This closes the gear room on a robot's shoulder, and carries a motor and a spring balancer's pin. One design must fit both sides of the turret; 400 a year.

Datum: shoulder axis on the cheek's outer face, seen from outside. The cheek has a 462 mm bore, with a 4 mm chamfer at its mouth for a 3 mm O-ring, and eighteen M16 threads on a 500 mm circle, at 20, 34, 48, 69, 85, 101, 117, 133 and 157° to each side of the top. Inside, a gear's screw stands 6 mm proud.

The motor's axis lies 102.5 mm right and 14.4 mm down, its face 50 mm out, its frame turned 22° clockwise: 114.3 mm pilot, four M12 on 200 mm.

The pin, 50 mm thick, stands 235 mm above the axis. Its collar sits 58 mm out, and a groove 11 mm wide is centred 34 mm out. The balancer pulls 36 kN across it, 85 mm out. Grease must stay in.

Three jobs meet on one face, so one casting does them all, and the motor's and the pin's seats are milled in one set-up. Ductile iron suits the 36 kN pull, and sand casting forms the dome and bosses without welding.

A 6 mm spigot centres the cover in the 462 mm bore, and the flange squeezes the O-ring into the bore's chamfer. Behind it the casting is hollow to 14 mm outside the joint, which clears the gear's screw by 8 mm under a 24 mm roof. The flange is 30 mm thick. With 100 kN in each screw and friction of 0.15, eighteen M16 hold 270 kN against sliding, far above the balancer's pull.

The pin sits in a drafted boss, 96 mm across at its top, with a seat 46 mm deep. An M10 set screw from the boss's side enters the pin's groove and keeps it in.

The motor's seat has a wide lead-in chamfer that squeezes an O-ring. Two M10x1 threads take grease nipples.

The part in FreeCAD (millimetres):

```python
"""Shoulder cover."""

import math

import FreeCAD as App
import Part
from FreeCAD import Vector

X = Vector(1, 0, 0)
Z = Vector(0, 0, 1)
ORIGIN = Vector(0, 0, 0)
SIDES = (-1, 1)
stock = 4
slip = 0.05
PITCH = {3: 0.5, 4: 0.7, 5: 0.8, 6: 1, 8: 1.25, 10: 1.5, 12: 1.75, 16: 2, 20: 2.5, 24: 3}
CLEAR = {3: 3.4, 4: 4.5, 5: 5.5, 6: 6.6, 8: 9, 10: 11, 12: 13.5, 16: 17.5, 20: 22}
HEAD_FACE, skim = {16: 26, 20: 33}, 3  # DIN 974 spot faces, and how far they go under a casting's skin
motor_sq = 174
motor_pilot = 114.3
motor_bolt_r = 100
motor_lead = 2.7
module = 3
shoulder_pinion_z = 22
shoulder_z = 47
pilot_l = 6
cover_r, cover_t, cover_pilot, cover_bolt_r = 272, 30, 462, 250
cover_bolt_angles = (20, 34, 48, 69, 85, 101, 117, 133, 157)  # to each side of the top
cover_rib_angles = (149, 183, 215)
cover_motor_h, cover_motor_angle, cover_motor_turn, cover_boss_h = 50, -8, -22, 58
balancer_up = 235
eye_pin_d = 50
over = stock + 2


def polar(r, angle, z=0):
    return Vector(r * math.cos(math.radians(angle)), r * math.sin(math.radians(angle)), z)


def ring(r, count, first=0):
    return [polar(r, first + 360 * k / count) for k in range(count)]


def outline(corners, z=0):
    """A wire through corners (x, y) or (x, y, radius)."""
    points = [Vector(c[0], c[1], z) for c in corners]
    runs = []
    for i, corner in enumerate(corners):
        p = points[i]
        if len(corner) == 2:
            runs.append([p])
            continue
        radius = corner[2]
        a = (points[i - 1] - p).normalize()
        b = (points[(i + 1) % len(points)] - p).normalize()
        half = a.getAngle(b) / 2
        reach = radius / math.tan(half)
        middle = p + (a + b).normalize() * (radius / math.sin(half) - radius)
        runs.append([p + a * reach, middle, p + b * reach])
    edges = []
    for run, following in zip(runs, runs[1:] + runs[:1]):
        if len(run) == 3:
            edges.append(Part.Arc(*run).toShape())
        edges.append(Part.makeLine(run[-1], following[0]))
    return Part.Wire(edges)


def oblong(x0, x1, y0, y1, radius, z=0):
    return outline([(x, y, radius) for x, y in ((x0, y0), (x1, y0), (x1, y1), (x0, y1))], z)


def turned(corners):
    """A round piece about Z, from corners (radius, z)."""
    face = Part.Face(outline(corners)).rotated(ORIGIN, X, 90)
    return face.revolve(ORIGIN, Z, 360)


def boss(d, z0, z1, place, slope=2):
    """A drafted boss, d across at its top z1."""
    return Part.makeCone(d / 2 + (z1 - z0) * math.tan(math.radians(slope)), d / 2, z1 - z0, place + Z * z0)


def prism(x0, x1, y0, y1, radius, z0, z1, taper):
    """A drafted block with round corners, full size at z0."""
    inset = (z1 - z0) * math.tan(math.radians(taper))
    bottom = oblong(x0, x1, y0, y1, radius, z0)
    top = oblong(x0 + inset, x1 - inset, y0 + inset, y1 - inset, radius - inset, z1)
    return Part.makeLoft([bottom, top], True, True)


def tap(d, depth, pitch=0):
    pitch = pitch or PITCH[d]
    r, point = d / 2, math.tan(math.radians(20))
    core, drilled = r - pitch / 2, depth + 2 * pitch
    return turned([(0, 0.5), (r, 0.5), (r, -depth), (core, -depth), (core, -drilled), (0, -drilled - point * core)])


def spot(place, d):
    """A spot face."""
    return Part.makeCylinder(d / 2, over, place)


def seat(place, d, depth, lead=1):
    """An H7 bore with a lead-in chamfer."""
    r = d / 2
    return turned([(0, over), (r + lead, over), (r + lead, 0), (r, -lead), (r, -depth), (0, -depth)]).translated(place)


def spigot(d, high):
    """A pilot that stands on a joint face."""
    r = (d - slip) / 2
    return turned([(r, 0), (r + 70, 0), (r + 70, -high - over), (r - 1, -high - over), (r - 1, -high), (r, 1 - high)])


def centres(teeth, pinion):
    """From a motor's axis to that of the gear which its pinion drives."""
    return module * (pinion + teeth) / 2


motor_bolts = ring(motor_bolt_r, 4, 45)
cover_bolts = [polar(cover_bolt_r, 90 + s * a) for s in SIDES for a in cover_bolt_angles]
cover_motor = App.Placement(polar(centres(shoulder_z, shoulder_pinion_z), cover_motor_angle, cover_motor_h),
                            App.Rotation(Z, cover_motor_turn))
cover_pin = Vector(0, balancer_up, cover_boss_h)
pin_screw_down = 24
cover_dome_h = cover_t + 8
cover_nipples = [polar(150, -97, cover_dome_h), polar(165, 140, cover_dome_h)]


def shoulder_cover_skin():
    plate = turned([(0, 14), (206, 14, 6), (216, -pilot_l - stock), (cover_pilot / 2 + stock - 1, -pilot_l - stock),
                    (cover_pilot / 2 + stock, -stock), (cover_r + 1, -stock),
                    (cover_r, cover_t, 5), (226, cover_t, 8), (212, cover_dome_h, 8), (0, cover_dome_h)])
    half = (motor_sq + 6) / 2
    motor_pad = prism(-half, half, -half, half, 26, -20, stock, taper=3)
    motor_pad.Placement = cover_motor
    pin_boss = boss(96, -cover_boss_h - stock, stock, cover_pin, slope=4)
    low_boss = turned([(0, 20), (60, 20), (56, 52, 10), (0, 52)]).translated(Vector(0, -212, 0))
    ellipses = []
    for z in (-1, 4):
        centre = Vector(-125, 2, cover_dome_h + z)
        ellipse = Part.Ellipse(centre + Vector(0, 86 - z, 0), centre - Vector(38 - z, 0, 0), centre)
        ellipses.append(Part.Wire([ellipse.toShape()]))
    oval_pad = Part.makeLoft(ellipses, True)
    ribs = [prism(192, 232, -6, 6, 4, cover_t - 1, cover_dome_h + 3, taper=5).rotated(ORIGIN, Z, angle)
            for angle in cover_rib_angles]
    return plate.multiFuse([motor_pad, pin_boss, low_boss, oval_pad] + ribs).removeSplitter()


def shoulder_cover_cores():
    return [boss(motor_pilot - 2 * stock - 4, -cover_motor_h - stock, 30, cover_motor.Base, slope=1),
            boss(eye_pin_d - 2 * stock - 2, -42, 30, cover_pin, slope=1)]


spots = [spot(Vector(0, 0, -pilot_l - over), cover_pilot + 12), spot(cover_motor.Base, 236), spot(cover_pin, 100)]
bolt_holes = [Part.makeCylinder(CLEAR[16] / 2, cover_t + 1, p - Z * 0.5) for p in cover_bolts]
# Spot faces for screw heads at the far ends of their holes, cut through the holes and so square to the joint
back_faces = [Part.makeCylinder(HEAD_FACE[16] / 2, over, p + Z * (cover_t - skim)) for p in cover_bolts]
seats = [seat(cover_motor.Base, motor_pilot, cover_motor_h - 8, lead=motor_lead), seat(cover_pin, eye_pin_d, 46)]
taps = [tap(12, 26).translated(cover_motor.multVec(p)) for p in motor_bolts]
taps += [tap(10, 30, pitch=1).translated(p) for p in cover_nipples]
# The pin's screw comes in from the +y side of its boss
taps.append(tap(10, 31).rotated(ORIGIN, X, -90).translated(cover_pin + Vector(0, 102 / 2, -pin_screw_down)))

cover = shoulder_cover_skin()
for tools in (shoulder_cover_cores(), spots, [spigot(cover_pilot, pilot_l)], bolt_holes, back_faces, seats, taps):
    cover = cover.cut(tools).removeSplitter()

result = cover
Part.show(result)
```
